- Joins a stepper motor to a lead screw on each axis of a small engraving machine.
- Measured from the motor's face: the shaft is 5 mm across, with a flat 2 mm from its axis, and ends at 16 mm. The 8 mm screw may begin there. The motor's pilot stands 2 mm proud.
- On the upright axis the coupling dips into a 16 mm wide recess, whose floor comes to 30.5 mm from the motor's face.
- It carries 0.22 N m and 100 N of thrust either way, without springing along the axis. The nuts follow the motor's line, so it needn't bend.
- It must come off with a hex key, to change a motor or screw.
- 240 rpm, indoors; 9,000 a year.

Thrust passes through this piece and nothing asks it to flex, so it is a plain rigid sleeve. It is turned from 6061-T6 bar, 14 mm across and 25 long. Set 3.5 mm from the motor's face, it clears the pilot and stays 2 mm off the recess's floor.

The 5 mm bore opens to 8 mm at half length, 16 mm from the motor's face. The screw rests on that step, right against the shaft's end, so a push goes straight into the shaft.

Pull and torque are held by M4 set screws, two for each end at 90° to each other. One of the motor's pair bears on the flat. Round the lead screw the wall is (14 - 8) / 2 = 3 mm, so 3 mm set screws finish flush.

Both bores have a small lead-in. The sleeve is anodised.

The part in FreeCAD (millimetres):

```python
"""Coupling. z = 0 is its motor end, 3.5 mm from the motor's face, and z points toward the lead screw."""

import FreeCAD as App
import Part
from FreeCAD import Vector

LEAD_IN = 0.5
SCREW_D = 8
COUPLING_D = 14
COUPLING_L = 25
COUPLING_SCREW_END = 6
SHAFT_D = 5
X, Z = Vector(1, 0, 0), Vector(0, 0, 1)


def lead_in(d, size, mouth, out):
    """A chamfer on the mouth of a hole, where out points out of the piece."""
    return Part.makeCone(d / 2 + size, d / 2 - size, 2 * size, mouth, -out)


COUPLING_HOLES = [(z, a) for z in (COUPLING_SCREW_END, COUPLING_L - COUPLING_SCREW_END) for a in (0, 90)]


def radial(r, length, z, angle):
    """A cylinder of radius r that runs outward from the axis at height z."""
    return Part.makeCylinder(r, length, Vector(0, 0, z), App.Rotation(Z, angle).multVec(X))


d = COUPLING_D
length = COUPLING_L
small = SHAFT_D
large = SCREW_D
large_depth = COUPLING_L / 2
holes = COUPLING_HOLES
thread = 4

body = Part.makeCylinder(d / 2, length)
body = body.makeChamfer(LEAD_IN, [e for e in body.Edges if isinstance(e.Curve, Part.Circle)])
body = body.cut(Part.makeCylinder(small / 2, length + 2, Vector(0, 0, -1)))
body = body.cut(Part.makeCylinder(large / 2, large_depth + 1, Vector(0, 0, length - large_depth)))
body = body.cut(lead_in(large, 0.3, Vector(0, 0, length), Z))
body = body.cut(lead_in(small, 0.3, Vector(0, 0, 0), -Z))
for z, a in holes:
    body = body.cut(radial(thread / 2, d, z, a))

result = body.removeSplitter()
Part.show(result)
```
